Design the output shaft and planet carrier of a gearbox, 2,000 a year. From the mounting face, z towards the motor, a plain 20 h7 end runs from z = -40 to -4 with an M6 thread in its tip. Two bearings of 25 mm bore sit at z = -1 to 11, which takes the thrust, and at z = 50.3 to 57.3, with 1 mm of washers ahead of it. Three planets, 25.74 mm across and 20 mm wide, stand on a 40.5 mm circle, centred at z = 33.15, with an 18 x 0.5 mm washer at each face and 0.3 mm of end play. Their pins enter from behind: 9.03 mm at the front end, 10.4 in the middle, 10.53 at the rear. An 18.36 mm sun reaches in to z = 22.5. A fixed nut ends at z = 15, a fixed bore of 60 mm runs from there to z = 22, and everything behind the nut must pass through ring teeth of 63.2 mm. Loads are 176 N m, 750 N sideways at z = -22 and 1,000 N of thrust.

Shaft and cage are one piece, so no joint can slip or run out between them. 42CrMo4 bar bought tempered is turned, milled and ground. At 176 N m the 20 mm end sees 112 MPa.

The cage is 58 mm across, passes the ring's teeth and turns in the 60 mm bore with 1 mm to spare all round. Three windows, 32 mm wide and 21.3 mm long, take planet, washers and end play; their 4.5 mm corners still clear the planet. What remains is three posts between cheeks of 6.5 and 5.5 mm. Pin holes of 9 and 10.5 mm give a press fit at both ends, and the pin's raceway passes the rear hole untouched. A 19.5 mm bore clears the sun by 0.57 mm all round.

The front bearing sits between a 28.5 mm shoulder, which touches its inner ring only, and a circlip groove that leaves 0.5 mm for a shim. Just 1.3 mm of collar remains outside the groove, shorter than DIN 471 asks, but 1,000 N shears it with only 10 MPa. Reliefs at the bearing shoulders let the grinding wheel run out.

The model, in build123d:

```python
"""Output shaft. Shaft and planet cage in one piece; z = 0 lies in the mounting face. Both cheeks hold the pins, and the posts between them carry the torque."""

import math
from collections import namedtuple
from build123d import *

EDGE = 0.3  # broken edges
LEAD = 0.5  # lead-in of seats and bores
POINT = 118  # drill point
PITCH = {4: 0.7, 5: 0.8, 6: 1.0, 55: 1.0}
Bearing = namedtuple("Bearing", "number d w edge seal_in seal_out ball balls")
BEARING_BORE = 25
OUTPUT_BEARING = Bearing("6005-2RS NR C3", 47, 12, 0.6, 33.4, 42, 6.4, 10)
CARRIER_BEARING = Bearing("6805-2RS C3", 37, 7, 0.3, 28.5, 33.5, 3.5, 15)
JOURNAL_D = BEARING_BORE + 0.007  # the middle of k5
SHOULDER_D = 28.5  # bears on an inner ring only
RELIEF_D = 24.6  # the grinding wheel's run-out at a bearing shoulder
CLIP_T, CLIP_GROOVE, CLIP_SLOT = 1.2, 23.9, 1.3
SHIM_T = 0.5
SUPPORT_T = 0.5
MODULE = 0.9
SUN_TEETH, PLANET_TEETH, PLANETS = 18, 27, 3
ORBIT = MODULE * (SUN_TEETH + PLANET_TEETH) / 2
PLANET_W = 20
GEAR_AT = 22.5
PIN_FRONT_D = 9
PIN_REAR_D = 10.5
THRUST_T = 0.5
END_PLAY = 0.3
WINDOW_L = PLANET_W + 2 * THRUST_T + END_PLAY
SHAFT_D, SHAFT_OUT, SHAFT_USE = 20, 40, 36  # 20 h7
SHAFT_CHAMFER, SHAFT_BLEND = 0.6, 0.8
CENTRE_M, CENTRE_THREAD, CENTRE_DRILL = 6, 16, 21  # centre hole DIN 332 D M6
CENTRE_MOUTH, CENTRE_NECK, CENTRE_NECK_L = 9.6, 6.4, 5
COLLAR_AT = SHAFT_USE - SHAFT_OUT
OUTPUT_BEARING_AT = -1
CLIP_AT = OUTPUT_BEARING_AT - SHIM_T - CLIP_T  # leaves 1.3 of collar ahead of the groove, less than DIN 471 asks; 1,000 N shear it with 10 MPa
SHOULDER_AT = OUTPUT_BEARING_AT + OUTPUT_BEARING.w
CAGE_D, FRONT_CHEEK, REAR_CHEEK = 58, 6.5, 5.5  # it goes in through the ring's teeth
CAGE_BORE, CAGE_RECESS = 19.5, 1.5  # clears the sun
WINDOW_W, WINDOW_R, WINDOW_FLOOR = 32, 4.5, 4.5  # three windows leave three posts between the cheeks
CAGE_AT = GEAR_AT - FRONT_CHEEK
CAGE_END = GEAR_AT + WINDOW_L + REAR_CHEEK
CARRIER_BEARING_AT = CAGE_END + SUPPORT_T + SHIM_T
CARRIER_END = CARRIER_BEARING_AT + CARRIER_BEARING.w
DOWN = (Align.CENTER, Align.CENTER, Align.MAX)


def half_section(*steps):
    """Half section of a turned piece, from (diameter, z) corners."""
    with BuildSketch(Plane.XZ) as section:
        with BuildLine():
            Polyline([(d / 2, z) for d, z in steps], close=True)
        make_face()
    return section.sketch


def rims(builder, *corners):
    """The round edges of a turned piece at these (diameter, z) corners."""
    circles = builder.edges().filter_by(GeomType.CIRCLE)
    return [e for e in circles for d, z in corners if abs(2 * e.radius - d) < 1e-3 and (e.arc_center - Vector(0, 0, z)).length < 1e-3]


def point_length(d, angle=POINT):
    return d / 2 / math.tan(math.radians(angle / 2))


def blind_hole(d, depth):
    """A drilled hole with its point, down from z = 0."""
    with BuildPart() as hole:
        revolve(half_section((0, 0), (d, 0), (d, -depth), (0, -depth - point_length(d))), Axis.Z)
    return hole.part


def tapped_hole(m, thread, drilled):
    """A blind thread down from z = 0: the major diameter, then the tap drill and its point."""
    core = m - PITCH[m]
    with BuildPart() as hole:
        revolve(half_section((0, 0), (m, 0), (m, -thread), (core, -thread), (core, -drilled), (0, -drilled - point_length(core))), Axis.Z)
    return hole.part


def journal_groove(floor, start):
    """A circlip's groove, or a relief of the same width, in a bearing journal, from z = start."""
    return half_section((floor, start), (SHOULDER_D, start), (SHOULDER_D, start + CLIP_SLOT), (floor, start + CLIP_SLOT))


def polar(r, degrees):
    return r * math.cos(math.radians(degrees)), r * math.sin(math.radians(degrees))


def circle_of(diameter, count, first=0):
    return [polar(diameter / 2, first + 360 * k / count) for k in range(count)]


def radial(r, degrees, z):
    """A plane at radius r whose normal points away from the axis."""
    return Plane((*polar(r, degrees), z), x_dir=(0, 0, 1), z_dir=(*polar(1, degrees), 0))


PIN_SPOTS = circle_of(2 * ORBIT, PLANETS)
PIN_ANGLES = [360 * k / PLANETS for k in range(PLANETS)]
CENTRE_CONE_L = point_length(CENTRE_MOUTH - CENTRE_NECK, 60)
RECESS_FLOOR = GEAR_AT - CAGE_RECESS
WINDOW_MIDDLE = GEAR_AT + WINDOW_L / 2

with BuildPart() as shaft:
    revolve(half_section(
        (0, -SHAFT_OUT), (SHAFT_D, -SHAFT_OUT), (SHAFT_D, COLLAR_AT), (JOURNAL_D, COLLAR_AT), (JOURNAL_D, SHOULDER_AT),
        (SHOULDER_D, SHOULDER_AT), (SHOULDER_D, CAGE_AT), (CAGE_D, CAGE_AT), (CAGE_D, CAGE_END), (JOURNAL_D, CAGE_END),
        (JOURNAL_D, CARRIER_END), (CAGE_BORE, CARRIER_END), (CAGE_BORE, RECESS_FLOOR), (0, RECESS_FLOOR)), Axis.Z)
    chamfer(rims(shaft, (SHAFT_D, -SHAFT_OUT)), SHAFT_CHAMFER)
    chamfer(rims(shaft, (JOURNAL_D, COLLAR_AT), (JOURNAL_D, CARRIER_END), (CAGE_D, CAGE_AT), (CAGE_D, CAGE_END)), EDGE)
    chamfer(rims(shaft, (CAGE_BORE, CARRIER_END)), LEAD)
    fillet(rims(shaft, (SHAFT_D, COLLAR_AT), (SHOULDER_D, CAGE_AT)), SHAFT_BLEND)
    revolve(journal_groove(CLIP_GROOVE, CLIP_AT), Axis.Z, mode=Mode.SUBTRACT)
    revolve(journal_groove(RELIEF_D, SHOULDER_AT - CLIP_SLOT), Axis.Z, mode=Mode.SUBTRACT)
    revolve(journal_groove(RELIEF_D, CAGE_END), Axis.Z, mode=Mode.SUBTRACT)
    with Locations(Plane((0, 0, -SHAFT_OUT), z_dir=(0, 0, -1))):
        add(tapped_hole(CENTRE_M, CENTRE_THREAD, CENTRE_DRILL), mode=Mode.SUBTRACT)
        add(blind_hole(CENTRE_NECK, CENTRE_NECK_L), mode=Mode.SUBTRACT)
        Cone(CENTRE_NECK / 2, CENTRE_MOUTH / 2, CENTRE_CONE_L, align=DOWN, mode=Mode.SUBTRACT)
    with BuildSketch(*[radial(WINDOW_FLOOR, a, WINDOW_MIDDLE) for a in PIN_ANGLES]):
        RectangleRounded(WINDOW_L, WINDOW_W, WINDOW_R)
    extrude(amount=CAGE_D / 2, mode=Mode.SUBTRACT)
    for top, d, cheek in ((GEAR_AT, PIN_FRONT_D, FRONT_CHEEK), (CAGE_END, PIN_REAR_D, REAR_CHEEK)):
        with Locations(*[(x, y, top) for x, y in PIN_SPOTS]):
            CounterSinkHole(d / 2, d / 2 + EDGE, cheek, counter_sink_angle=90)

result = shaft.part
```
